This part is the backbone of a tracked pool robot (30,000 a year); it floods, stands in sun and chlorinated water, and passes on a 200 N lift from the top cover. Positions are x across, y rearward, z up in mm, from the ground under the front axle: a sealed box on four feet at x ±95, y 34 and 127, ending at z 17.5; a lift-out basket, 202 x 117 at z 58, centred at y 222.5, with its 146 x 24 inlet at y 193, z 52; a 94 mm brush at y -35, z 43; and six cover screws at x ±128, y 1, z 177.5, x ±120, y 174, z 167.5 and x ±119, y 272, z 160.5. The cover's handle leaves the hand a 170 x 33 opening at y -25. Through the front wall go four cowl screws at x ±38 and ±95, z 112, two brush support screws at x 0, z 26 and 60, and a sensor's 12.5 mm plug at x 0, z 108.5. Under the floor a silicone flap and a scraper hang by four 4 mm plugs each, at x ±20 and ±60, y 233 for the flap and 216 for the scraper; the flap shuts the drains while the pump draws from the hull, so that no water gets past the basket. The track frames, 294 apart, each bring a 23 mm spigot at y 41, z 73 and four screws at y/z 35/101, 28/38, 206/65 and 203/35, seated at x 160; water must drain when the robot is lifted.

The tub has to tie box, basket, cover and two track frames together in one piece, so I mould it in ASA, which stands sun, with 3.5 mm walls. It parts at the rim; slides form the side bosses and the holes in front.

- **Front:** the wall steps back behind the brush.
- **Sides:** four 9.5 mm bosses a side reach out to x 160 for the frame screws. A 23.3 mm hole takes each spigot, and six upright ribs a side stiffen the walls that carry the frames.
- **Floor:** it lies 14 mm above the ground. A throat rises from it to z 52 and brings water straight to the basket's inlet. Three 44 x 22 mm windows drain the hull.
- **Basket:** four ribs on each of its sides are cut to the basket's shape with 0.3 mm of room up to z 58. Above that they flare to 12 mm at z 96, so it finds its place when dropped in.
- **Cover:** six hollow posts let its screws enter from below, out of sight.

The part in CadQuery (millimetres):

```python
"""Chassis."""

import math
import cadquery as cq

DRAFT, FINE_DRAFT = 1.0, 0.6
SKIN = 2.5  # wall of posts, throat, hand pocket and front skirt
PLAY = 0.3  # round the basket, on each side
X, Y, Z = cq.Vector(1, 0, 0), cq.Vector(0, 1, 0), cq.Vector(0, 0, 1)
SIDES = (1, -1)
TAPPING = {2.2: (4.2, 1.8, 1.7, 2.5, 5), 2.9: (5.5, 2.4, 2.3, 3.2, 6.5), 3.5: (6.6, 2.9, 2.8, 3.9, 7.5), 4.2: (8, 3.5, 3.3, 4.6, 9)}
PILOT, CLEAR, BOSS = ({d: row[k] for d, row in TAPPING.items()} for k in (2, 3, 4))
FRONT_R, REAR_R, WHEELBASE = 73, 42.5, 273  # over the treads
AXLE_SLOPE = -math.degrees(math.atan2(FRONT_R - REAR_R, WHEELBASE))
MODULE = 1.5
RING_Z = 72
PINION_Z = 17
PINION_AT = (MODULE * (RING_Z - PINION_Z) / 2, FRONT_R)
PINION_SPIGOT = 23
CHEEK_X = 144.2
FRAME_SCREWS, FRAME_SEAT_X = [(32, 32), (32, -32), (206, 15), (206, -15)], 160  # along and across the line of the axles
SUPPORT_SCREWS = (26, 60)
COWL_SCREWS = [(x, 112) for x in (-95, -38, 38, 95)]
SENSOR_Z = 108.5
TUB_HALF, TUB_FRONT, TUB_REAR, TUB_CORNER, TUB_WALL, TUB_GAUGE_Z = 147, -31, 309, 32, 3.5, 135
FLOOR_Z, SHELF_Z, SKIRT_Z = 14, 129.5, 123
BRUSH_BAY = [(-8.6, SHELF_Z), (-8.2, 95), (11.9, 70), (12.5, FLOOR_Z)]
RIM_Z, RIM_SLOPE = 159.5, 0.174  # the rim over the front axle, and its fall to the rear
MOUTH_W, MOUTH_R, MOUTH_BLEND = 166, 9, 2
KNUCKLE_Y, KNUCKLE_D, KNUCKLE_X = 31, 19, 150  # round boss on each side wall; the rim halves it, and the chassis has the lower half
COVER_SCREWS = [(s * x, y, z) for s in SIDES for x, y, z in ((128, 1, 177.5), (120, 174, 167.5), (119, 272, 160.5))]
INLET_Y, INLET_W, INLET_L, THROAT_Z = 193, 146, 24, 52
FLAP_PLUGS = (-60, -20, 20, 60)
PLUG_D = 4
DRAIN_Y = 233
SCRAPER_Y = 216
WALL_RIBS, WALL_RIB = (62, 84, 106, 128, 150, 225), (2.6, 13)  # ribs on the walls that carry the track frames
GRIP_Y, GRIP_W, GRIP_L = -24.7, 170, 33  # the handle's opening
BOX_Y = (17.5, 143.5)
BOX_FEET = [(s * 95, y) for s in SIDES for y in (34, 127)]
M8_PLUG = (12.5, 43)
BASKET_W = 208
BASKET_L = 123
BASKET_Y = 222.5
BASKET_Z = (22, 164)
BASKET_DRAFT = 1.5
BASKET_R = 12
GUIDE_X, GUIDE_Y, GUIDE_Z, GUIDE_FLARE = (-85, -28, 28, 85), (174, 205, 245, 272), (58, 96), 12  # ramps on the chassis' ribs lead the basket in from anywhere in the hatch


def lean(height, draft=DRAFT):
    return abs(height) * math.tan(math.radians(draft))


def polar(radius, angle):
    return radius * math.cos(math.radians(angle)), radius * math.sin(math.radians(angle))


def along_axles(u, v):
    """y and z of a point u along the line from the front to the rear axle, and v above it."""
    c, s = polar(1, AXLE_SLOPE)
    return u * c - v * s, FRONT_R + u * s + v * c


def posts(places, way, d, height, draft=DRAFT):
    """Round posts that are d across at their places and narrow along way."""
    if draft:
        solids = [cq.Solid.makeCone(d / 2, d / 2 - lean(height, draft), height, cq.Vector(*p), way) for p in places]
    else:
        solids = [cq.Solid.makeCylinder(d / 2, height, cq.Vector(*p), way) for p in places]
    return cq.Workplane(obj=cq.Compound.makeCompound(solids))


def lofted(sections):
    """A ruled solid through outlines, each at its height."""
    return cq.Workplane(obj=cq.Solid.makeLoft([wire.moved(cq.Location((0, 0, z))) for wire, z in sections], True))


def drafted(outline, start, end, draft=DRAFT, inset=0):
    """A prism of the outline from one height to another; it narrows toward its end."""
    return lofted([(outline(inset), start), (outline(inset + lean(end - start, draft)), end)])


def polygon(points, inset):
    """The corners of a counterclockwise polygon, moved inward."""
    corners = [cq.Vector(*p) for p in points]
    inward = [Z.cross(b - a).normalized() for a, b in zip(corners, corners[1:] + corners[:1])]
    moved = [c + (inward[k - 1] + inward[k]) * (inset / (1 + inward[k - 1].dot(inward[k]))) for k, c in enumerate(corners)]
    return [(c.x, c.y) for c in moved]


def rectangle(width, length, at=(0, 0)):
    corners = [(-1, -1), (1, -1), (1, 1), (-1, 1)]
    return cq.Wire.makePolygon([cq.Vector(at[0] + i * width / 2, at[1] + j * length / 2, 0) for i, j in corners], close=True)


def rounded(width, length, radius, at=(0, 0)):
    def outline(inset):
        wire = rectangle(width - 2 * inset, length - 2 * inset, at)
        return wire.fillet2D(max(radius - inset, 0.5), wire.Vertices()) if radius else wire

    return outline


def rim_z(y):
    """Height of the joint between chassis and top cover."""
    return RIM_Z - RIM_SLOPE * y


def bay_y(z):
    """The chassis' wall behind the brush."""
    (y0, z0), (y1, z1) = next(pair for pair in zip(BRUSH_BAY, BRUSH_BAY[1:]) if z >= pair[1][1])
    return y0 + (y1 - y0) * (z - z0) / (z1 - z0)


def under_rim():
    """All that lies under that joint."""
    line = [(-130, rim_z(-130)), (380, rim_z(380)), (380, -60), (-130, -60)]
    return cq.Workplane("YZ", origin=(-220, 0, 0)).polyline(line).close().extrude(440)


def tub_plan(inset):
    plan = rectangle(2 * (TUB_HALF - inset), TUB_REAR - TUB_FRONT - 2 * inset, (0, (TUB_FRONT + TUB_REAR) / 2))
    plan = plan.fillet2D(TUB_CORNER - inset, [v for v in plan.Vertices() if v.Center().y > 0])
    return plan.fillet2D(max(3 - inset, 0.6), [v for v in plan.Vertices() if v.Center().y < 0])


def grip_plan(inset):
    return cq.Workplane().pushPoints([(0, GRIP_Y)]).slot2D(GRIP_W - 2 * inset, GRIP_L - 2 * inset).val()


def tub_form(inset):
    """The chassis as one solid, or the room inside it."""
    form = drafted(tub_plan, 185, FLOOR_Z + inset, FINE_DRAFT, inset - lean(185 - TUB_GAUGE_Z, FINE_DRAFT))
    side = [(-50, SHELF_Z), *BRUSH_BAY[:-1], (bay_y(FLOOR_Z) + 0.2, -3), (274, -3), (325, 55), (325, 200), (-50, 200)]
    form = form.intersect(cq.Workplane("YZ", origin=(-160, 0, 0)).polyline(polygon(side, inset)).close().extrude(320))
    for s in SIDES:
        form = form.union(posts([(s * (KNUCKLE_X - 15), KNUCKLE_Y, rim_z(KNUCKLE_Y))], X * s, KNUCKLE_D - 2 * inset, 15 - inset, 0))
    return form


def cover_post(x, y, z, inset):
    """A hollow post under one of the top cover's screws, or the room inside it."""
    start = FLOOR_Z + (1 if inset == 0 else -1)
    return posts([(x, y, start)], Z, 15 + 2 * lean(z - start) - 2 * inset, z - start - 1.2 * inset + (inset == 0) * 1.5)


def mouth():
    """The opening in the front wall, under the handle."""
    sill, top = SHELF_Z + TUB_WALL + 0.3, 210
    half = [(MOUTH_W / 2, sill), (MOUTH_W / 2 + lean(top - sill), top)]
    return (
        cq.Workplane("XZ", origin=(0, TUB_FRONT + TUB_WALL + 0.4, 0))
        .polyline([*half, *[(-x, z) for x, z in half[::-1]]])
        .close()
        .extrude(TUB_WALL + 2.4)
        .edges("|Y")
        .fillet(MOUTH_R)
    )


def chassis_ports():
    """Holes through the upright walls: where each starts outside, its way in, its diameter."""
    ports = [((s * (TUB_HALF + 2), *PINION_AT), X * -s, PINION_SPIGOT + 0.3) for s in SIDES]
    front = [(x, z, CLEAR[3.5]) for x, z in COWL_SCREWS] + [(0, z, CLEAR[2.9]) for z in SUPPORT_SCREWS] + [(0, SENSOR_Z, M8_PLUG[0] + 1)]
    return ports + [((x, bay_y(z) - 3, z), Y, d) for x, z, d in front]


basket_plan = rounded(BASKET_W, BASKET_L, BASKET_R, (0, BASKET_Y))

floor, inlet = FLOOR_Z + TUB_WALL, rounded(INLET_W, INLET_L, 4, (0, INLET_Y))
mid_wall = tub_form(TUB_WALL / 2)

# the hand's room behind the handle
pocket = (
    drafted(grip_plan, SHELF_Z + 1, 170, FINE_DRAFT, -SKIN)
    .cut(drafted(grip_plan, 171, SHELF_Z, FINE_DRAFT, 0.3))
    .intersect(mid_wall)
)

# ribs that guide the basket and stiffen the walls, and the posts for the top cover
ribs = cq.Workplane()
for y in GUIDE_Y:
    ribs = ribs.union(drafted(rounded(2 * TUB_HALF, 3, 0, (0, y)), floor - 1, GUIDE_Z[1], FINE_DRAFT))
for x in GUIDE_X:
    ribs = ribs.union(drafted(rounded(3, 166, 0, (x, BOX_Y[1] + 85)), floor - 1, GUIDE_Z[1], FINE_DRAFT))
ribs = ribs.cut(
    lofted([(basket_plan(lean(BASKET_Z[1] - z, BASKET_DRAFT) - room), z) for z, room in ((FLOOR_Z, PLAY), (GUIDE_Z[0], PLAY), (GUIDE_Z[1], GUIDE_FLARE))])
)
for side in SIDES:
    for y in WALL_RIBS:
        ribs = ribs.union(drafted(rounded(2 * WALL_RIB[1], WALL_RIB[0], 0, (side * (TUB_HALF - 2), y)), floor - 1, rim_z(y) - 25, 0.55, -0.4))
for x, y, z in COVER_SCREWS:
    ribs = ribs.union(cover_post(x, y, z, 0))
ribs = ribs.intersect(mid_wall)
for side in SIDES:
    ribs = ribs.union(drafted(rounded(2, 110, 0, (side * 92, BASKET_Y)), floor - 1, BASKET_Z[0]))  # rails under the basket

chassis = tub_form(0).cut(tub_form(TUB_WALL)).union(pocket).cut(mouth())
sill = cq.selectors.BoxSelector(
    (-MOUTH_W / 2 - 2, TUB_FRONT - 5, SHELF_Z + 1), (MOUTH_W / 2 + 2, TUB_FRONT + 0.1, 200), boundingbox=True
)
chassis = chassis.edges(sill).fillet(MOUTH_BLEND)
chassis = chassis.union(drafted(rounded(2 * CHEEK_X - 1, SKIN, 0, (0, TUB_FRONT + 0.15 + SKIN / 2)), SHELF_Z + 1, SKIRT_Z))
chassis = chassis.intersect(under_rim()).union(ribs)
for x, y, z in COVER_SCREWS:
    chassis = chassis.cut(cover_post(x, y, z, SKIN))
chassis = chassis.cut(posts([(x, y, z + 1.5) for x, y, z in COVER_SCREWS], -Z, BOSS[4.2] + 0.2, 1.5, 10))  # pilots for the cover's bosses
chassis = chassis.cut(posts([(x, y, z - 4) for x, y, z in COVER_SCREWS], Z, CLEAR[4.2], 5, 0))

# inlet throat, drain windows, and the holes for the plugs of flap and scraper
throat = drafted(inlet, floor - 1, THROAT_Z, inset=-SKIN - lean(THROAT_Z - floor)).faces(">Z").edges().chamfer(1)
chassis = chassis.union(throat).cut(drafted(inlet, FLOOR_Z - 1, THROAT_Z + 1, inset=-lean(THROAT_Z - FLOOR_Z)))
drains = (
    cq.Workplane(origin=(0, DRAIN_Y + 19, FLOOR_Z))
    .rarray(49, 1, 3, 1)
    .rect(44, 22)
    .extrude(TUB_WALL)
    .edges("|Z")
    .fillet(4)
)
floor_holes = (
    cq.Workplane(origin=(0, 0, FLOOR_Z))
    .pushPoints([(x, y) for x in FLAP_PLUGS for y in (DRAIN_Y, SCRAPER_Y)])
    .circle(PLUG_D / 2)
    .extrude(TUB_WALL)
)
feet_holes = cq.Workplane(origin=(0, 0, FLOOR_Z)).pushPoints(BOX_FEET).circle(CLEAR[3.5] / 2).extrude(TUB_WALL)
chassis = chassis.cut(drains).cut(floor_holes).cut(feet_holes)
chassis = chassis.union(posts([(x, y, floor) for x, y in BOX_FEET], Z, BOSS[3.5] + 4.5, 3))  # rings that locate the dry box
chassis = chassis.cut(posts([(x, y, floor + 3) for x, y in BOX_FEET], -Z, BOSS[3.5] + 1, 3, 8))

seats = [along_axles(u, v) for u, v in FRAME_SCREWS]
for side in SIDES:  # bosses that carry the track frames
    chassis = chassis.union(posts([(side * (TUB_HALF - 2), y, z) for y, z in seats], X * side, BOSS[4.2] + 0.5, FRAME_SEAT_X - TUB_HALF + 2))
    chassis = chassis.cut(posts([(side * FRAME_SEAT_X, y, z) for y, z in seats], X * -side, PILOT[4.2], FRAME_SEAT_X - TUB_HALF + 1.5, 0.5))
for place, way, d in chassis_ports():
    chassis = chassis.cut(posts([place], way, d, 8, 0))

result = chassis
```
